On the right flank of a cleaning robot a camera looks out through a slanted opening in a painted ABS panel. Design the dark window that closes it. The opening is 206.4 by 34.4 mm with round ends, its long axis slanted by 33°, in a curved wall 3.5 mm thick. Along the opening's upper edge the panel's outside is sunk 0.6 mm below the flank's surface, which leaves 2.9 mm of wall there. The window's face must carry on the flank's given surface, and it is fitted from inside before the panel goes on the robot. It must keep out splashes and survive knocks from trolleys. One per robot, 3,000 a year.

The flank is curved, so a flat pane would stand out at one end or sink at the other. I mould the window in tinted polycarbonate, which takes the curve and survives knocks that would crack acrylic.

It is a plug with a flange. The plug fills the opening with a few tenths of a millimetre to spare all round, and its edge leans by 0.7° so that it leaves the tool and enters the panel easily. The flange reaches 7 mm beyond the plug and lies behind the panel's wall, with 0.1 mm left for adhesive. A knock from outside would have to tear the whole bonded ring, and the same ring keeps water out.

The plug is about 5 mm thick through the wall, and the flange 1.4 mm. The plug's face keeps to the flank's surface all over, so along the upper edge it stands 0.6 mm proud of the sunk panel.

CAD program (FreeCAD, mm):

```python
"""Right window, in its place on the robot: x points to the robot's left, y to its rear, and z up from the floor."""

import math
import FreeCAD as App
import Part
from FreeCAD import Vector

X, Y, Z = Vector(1, 0, 0), Vector(0, 1, 0), Vector(0, 0, 1)
SIDES = (1, -1)  # left, right
WALL = 3.5
BOND = 0.1
SLOPE = 10  # the top of the body rises toward the rear by this angle
BELT_Z, TOP_Z = 983, 1009  # top of the silver panels and of the collar, over y = 0
BODY_Z, BAND_Z = 279, 312  # lower edge of the body, and top of its chamfer
FRONT_BOW, REAR_BOW = 950, 2000
BODY = [(BODY_Z - 9, 0, -394, 276, 237, 0, 4000, 127, 112),
        (BAND_Z, 0, -402, 284, 245, 0, 4000, 135, 120),
        (600, 4.5, -391, 281, 280, 30, 1950, 135, 120),
        (880, 9, -382, 278, 304, 55, 1350, 135, 120),
        (935, 9.6, -380, 276, 298, 55, 1320, 135, 120),
        (BELT_Z, SLOPE, -378, 269, 274, 50, 1350, 135, 120),
        (TOP_Z + 8, SLOPE, -371, 254, 254, 42, 1550, 135, 120)]
SCOOP_X, SCOOP_LEAN, SCOOP_BLEND = 295, 2.9, 55  # floor of the side scoop over z = 0
SCOOP = [(-400, 852, 5), (-42, 882, 14), (112, 782, 22), (72, 560, 900), (-28, 230, 5), (-400, 230, 5)]
SIDE_WINDOW, SIDE_WINDOW_TILT, SIDE_WINDOW_SIZE = (44, 843), -33, (206, 34)


def at_x(x):
    """Sketch plane with u = y and v = z."""
    return App.Placement(Vector(x, 0, 0), App.Rotation(Y, Z, X))


def at_z(z, tilt=0.0):
    return App.Placement(Vector(0, 0, z), App.Rotation(X, tilt))


def rounded(corners, plane, grow=0.0):
    """A polygon of (u, v, radius) corners on a plane, grown all round."""
    spots = [Vector(u, v, 0) for u, v, radius in corners]
    hand = math.copysign(1, sum(a.cross(b).z for a, b in zip(spots, spots[1:] + spots[:1])))
    turns = []
    for k, corner in enumerate(corners):
        a = (spots[k] - spots[k - 1]).normalize()
        b = (spots[(k + 1) % len(spots)] - spots[k]).normalize()
        tip = spots[k] + Vector(a.y + b.y, -a.x - b.x, 0) * (hand * grow / (1 + a.dot(b)))
        radius = max(corner[2] + grow * hand * math.copysign(1, a.cross(b).z), 0.5)
        half = math.acos(max(-1, min(1, a.dot(b)))) / 2
        lead = radius * math.tan(half)
        middle = tip + (b - a).normalize() * (radius * (1 / math.cos(half) - 1))
        turns.append((tip - a * lead, middle, tip + b * lead))
    edges = []
    for turn, after in zip(turns, turns[1:] + turns[:1]):
        edges.append(Part.Arc(*turn).toShape())
        if (turn[-1] - after[0]).Length > 1e-5:
            edges.append(Part.LineSegment(turn[-1], after[0]).toShape())
    wire = Part.Wire(edges)
    wire.Placement = plane
    return wire


def stadium(u, v, size, plane, grow=0.0, angle=0.0):
    a, b, radius = size[0] / 2, size[1] / 2, min(size) / 2
    corners = [(-a, -b, radius), (a, -b, radius), (a, b, radius), (-a, b, radius)]
    return rounded(corners, plane * App.Placement(Vector(u, v, 0), App.Rotation(Z, angle)), grow)


def lofted(wires, solid=True, ruled=False):
    return Part.makeLoft(wires, solid, ruled, False, 8)


def stacked(wires, creases):
    """One solid of several lofts, which meet at the wires named."""
    faces = [Part.Face(wires[0]), Part.Face(wires[-1])]
    for a, b in zip(creases, creases[1:]):
        faces += lofted(wires[a:b + 1], False, b - a == 1).Faces
    skin = Part.Compound(faces)
    skin.sewShape()
    return Part.makeSolid(skin.Shells[0])


def plan(row, inset=0.0):
    """Four bowed sides with round corners."""
    z, tilt, front, half, rear, widest, bow, nose, tail = row
    sides = [(Vector(0, front + FRONT_BOW, 0), FRONT_BOW),
             (Vector(half - bow, widest, 0), bow),
             (Vector(0, rear - REAR_BOW, 0), REAR_BOW),
             (Vector(bow - half, widest, 0), bow)]
    corners = []
    for (a, ra), (b, rb), r in zip(sides, sides[1:] + sides[:1], (nose, tail, tail, nose)):
        span, way = (b - a).Length, (b - a).normalize()
        along = ((ra - r) ** 2 - (rb - r) ** 2 + span ** 2) / (2 * span)
        across = math.sqrt((ra - r) ** 2 - along ** 2)
        centre = min((a + way * along + Z.cross(way) * (s * across) for s in SIDES), key=lambda p: p.Length)
        u, v = (centre - a).normalize(), (centre - b).normalize()
        corners.append([centre + w * (r - inset) for w in (u, (u + v).normalize(), v)])
    edges = []
    for k, (centre, radius) in enumerate(sides):
        start, end = corners[k - 1][2], corners[k][0]
        middle = centre + ((start + end) * 0.5 - centre).normalize() * (radius - inset)
        edges += [Part.Arc(start, middle, end).toShape(), Part.Arc(*corners[k]).toShape()]
    wire = Part.Wire(edges)
    wire.Placement = at_z(z, tilt)
    return wire


def hull(inset=0.0):
    """The upper body: chamfer, flank, shoulder and collar."""
    return stacked([plan(row, inset) for row in BODY], (0, 1, 3, 5, 6))


def scoop(inset):
    """The hollow in the flank: a leaning floor that sweeps up into the shoulder."""
    radius = SCOOP_BLEND + inset
    floor = App.Placement(Vector(SCOOP_X, 0, 0), App.Rotation(Y, -SCOOP_LEAN) * App.Rotation(Y, Z, X))
    centre = SCOOP_BLEND * math.cos(math.radians(25)), SCOOP_BLEND * math.sin(math.radians(25))
    first = math.acos((centre[0] + inset) / radius)
    turns = [first + (math.radians(80) - first) * k / 3 for k in range(4)]
    return lofted([rounded(SCOOP, floor * at_z(centre[0] - radius * math.cos(t)), radius * math.sin(t) - centre[1])
                   for t in turns])


def flank_skin(inset=0.0):
    side = Part.makeBox(250 + inset, 900, 1000, Vector(150 - inset, -500, 200))
    return hull(inset).common(side).cut(scoop(inset))


def side_window_cut(grow, draft=0.0):
    return lofted([stadium(*SIDE_WINDOW, SIDE_WINDOW_SIZE, at_x(x),
                           grow - (x - 248) * math.tan(math.radians(draft)), SIDE_WINDOW_TILT)
                   for x in (200, 320)], True, True)


def make_left_window():
    window = flank_skin().common(side_window_cut(7, 0.7))
    window = window.cut(flank_skin(WALL + 1.5))
    flange = side_window_cut(9).cut(side_window_cut(0, 0.7)).cut(flank_skin(WALL + BOND))
    return window.cut(flange)  # flange behind the panel


part = make_left_window()

result = part.mirror(Vector(0, 0, 0), X)
Part.show(result)
```
